At each end of a gluing robot's bridge, a dust cover has to be held off the column, so that a carriage can pass behind it. This part fills that gap.

- Datum: on the column's front face, midway between two screws; x outward along the bridge, y up, in mm.
- Column face: from x −20 to x 14, its edges rounded by 1.5, with M4 threads at x 0, y ±15.
- Cover: its rear edges lie 8 in front of the column. It covers y ±39 and ends at x 5. Inside it, two ribs at y ±11 to ±19 end level with its rear edges. M4 screws pass through cover and ribs into the column.
- The carriage never comes beyond x −40.
- Load: someone leaning on the cover, 100 N.
- 600 a year, two per machine.

Only the 8 mm spacing and the two screws matter, so this is a piece of 8 mm 6061-T6 flat bar, sawn and drilled in a jig. The bar's thickness sets the gap and no face needs milling.

It is 23 x 70 mm. The outer edge ends flush with the cover at x 5. The inner edge, at x −18, stays 2 mm short of the column's corner. Above and below, it stands 4 mm inside the cover's outline, so it does not show from the front.

Two 4.5 mm holes let the cover's own screws clamp it, so it needs none of its own. The 100 N only presses it flat against the column.

The part in build123d (millimetres):

```python
"""Beam end plate."""

from functools import cache
from build123d import *

BLOCK_W = 30
PLATE_T = 8
PLATE_W = BLOCK_W + PLATE_T
X_COVER_L = 514
X_COVER = (46, 52, 55, 20)
X_COVER_SCREW = (252, 15)
END_PLATE = (23, 70, X_COVER[0] - PLATE_W)
UP, DOWN, RIGHT, LEFT, BACK, FRONT = (Vector(*v) for v in ((0, 0, 1), (0, 0, -1), (1, 0, 0), (-1, 0, 0), (0, 1, 0), (0, -1, 0)))
ORIGIN, CUT, STANDING = (0, 0, 0), Mode.SUBTRACT, (Align.CENTER, Align.CENTER, Align.MIN)
CLEAR = {3: 3.4, 4: 4.5, 5: 5.5, 6: 6.6}


def at(point, way=UP):
    """A place whose z points that way."""
    way = Vector(way)
    return Location(Plane(Vector(*point), x_dir=BACK if abs(way.X) > 0.99 else RIGHT - way * way.X, z_dir=way))


def grid(along, across, z=0, centre=(0, 0)):
    """The corners of a rectangle of holes."""
    return [(centre[0] + x, centre[1] + y, z) for x in sorted({-along / 2, along / 2}) for y in sorted({-across / 2, across / 2})]


def block(x0, x1, y0, y1, z0, z1, mode=Mode.ADD):
    with Locations((min(x0, x1), min(y0, y1), min(z0, z1))):
        Box(abs(x1 - x0), abs(y1 - y0), abs(z1 - z0), align=Align.MIN, mode=mode)


def rod(d, length, points=(ORIGIN,), way=UP, mode=Mode.ADD):
    with Locations(*[at(p, way) for p in points]):
        Cylinder(d / 2, length, align=STANDING, mode=mode)


def drill(points, way, d, depth):
    rod(d, depth, points, way, CUT)


@cache
def make_beam_end_plate():
    """Its origin lies between the two screws."""
    edge = X_COVER_L / 2 - X_COVER_SCREW[0]
    with BuildPart() as plate:
        block(edge - END_PLATE[0], edge, -END_PLATE[1] / 2, END_PLATE[1] / 2, 0, END_PLATE[2])
        drill(grid(0, 2 * X_COVER_SCREW[1]), UP, CLEAR[4], END_PLATE[2])
    return plate.part


result = make_beam_end_plate()
```
